A laser distance sensor must look at the same spot as an X-ray beam, from behind a flat mounting plate. This piece joins the two. Datum: the lower of two threads in the plate's back; y points out of the plate, z up.

- Plate: M3 threads at z = 0 and z = 14.
- Sensor: its flat side lies at x = −13 and faces +x. M3 threads at (y 24.4, z −46.3) and (y 39.8, z −11.5) set its lean of 24°.
- Spot: x = −23, y = −61, z = −179.
- The sensor weighs 70 g and rides on a moving robot head, so it must not tremble.
- Hands reach in here when the head is adjusted.
- Keep it light. 20 a year.

The two faces are square to each other, so one fold joins them. I take 2 mm 5052 sheet, which is light and bends without cracking at a 2 mm inside radius. Laser cutting places all four holes before the fold.

The foot is 20 mm wide and 28 mm high, with its holes 7 mm from top and bottom. The other leg stands out from the plate and lies flat on the sensor's side. The lean of 24° is in the hole pattern, not in the bend, so the bending angle can't spoil it. A bend that is 1° off does move the laser's point 1.1 mm sideways at the spot. The screws' play in their 3.4 mm holes counts for more: the foot can turn by 1.6° either way, which is 5 mm at the spot, and the sensor by 0.6°, which is 1.8 mm. So the laser is aimed at the X-ray spot with the screws just snug, and only then are they tightened; the same play takes up the bend's error.

This leg widens from the fold toward the sensor and follows it downward, which keeps metal round both screws. With the head upright, the sensor's weight pulls in the leg's own plane, where sheet is stiff. This leg's outer corners are rounded by 5 mm, and tumbling breaks the edges. The foot's two free corners are rounded by 5 mm too: hands reach in here, and tumbling alone would leave them pointed.

The part in CadQuery (millimetres):

```python
"""Laser bracket. The brief's datum lies at x = 23, y = 61, z = -179 here; the axes point the same way."""

import cadquery as cq

COLLIMATOR_TIP = -288
SPOT_Z = COLLIMATOR_TIP - 70
DETECTOR = (38, 62, 22)
WINDOW_FROM_END = 19
HEAD_PLATE_T = 6
LASER_TILT, LASER_R = 24, 150
CLEARANCE = {3: 3.4, 4: 4.5, 5: 5.5, 6: 6.6, 8: 9, 10: 11}

PLATE_BACK = DETECTOR[1] - WINDOW_FROM_END + 3 * HEAD_PLATE_T
LASER_BOLTS = [(23, z) for z in (-179, -165)]
LASER, LASER_PLATE_T = (20, 38, 50), 2
LASER_SCREW_AT = [(24, LASER_R + 6), (24, LASER_R + LASER[2] - 6)]
BEND_R = 2

back, web, top, low = PLATE_BACK, LASER[0] / 2, -158, -186
inner_x, inner_y = web + LASER_PLATE_T, back + LASER_PLATE_T
middle = (low + top) / 2

angle = (
    cq.Workplane("XY", origin=(0, 0, low))
    .polyline([(web, back + 12), (web, back), (web + 20, back), (web + 20, inner_y), (inner_x, inner_y), (inner_x, back + 12)])
    .close()
    .extrude(top - low)
    .edges(cq.selectors.NearestToPointSelector((web, back, middle)))
    .fillet(BEND_R + LASER_PLATE_T)
    .edges(cq.selectors.NearestToPointSelector((inner_x, inner_y, middle)))
    .fillet(BEND_R)
    .edges("|Y and >X")
    .fillet(5)  # the foot's free corners, where hands reach in
)

plate = (
    cq.Workplane("YZ", origin=(web, 0, 0))
    .polyline([(back + 12, top), (back + 12, low), (78, -232), (92, -232), (112, -184), (back + 24, top)])
    .close()
    .extrude(LASER_PLATE_T)
    .edges("|X and (not <Y)")
    .fillet(5)
)

foot_face = cq.Workplane("XZ", origin=(0, back, 0))
laser_face = cq.Workplane("YZ", origin=(inner_x, 0, SPOT_Z)).transformed(rotate=(0, 0, -LASER_TILT))

result = (
    angle.union(plate)
    .copyWorkplane(foot_face)
    .pushPoints(LASER_BOLTS)
    .hole(CLEARANCE[3], LASER_PLATE_T)
    .copyWorkplane(laser_face)
    .pushPoints(LASER_SCREW_AT)
    .hole(CLEARANCE[3], LASER_PLATE_T)
)
```
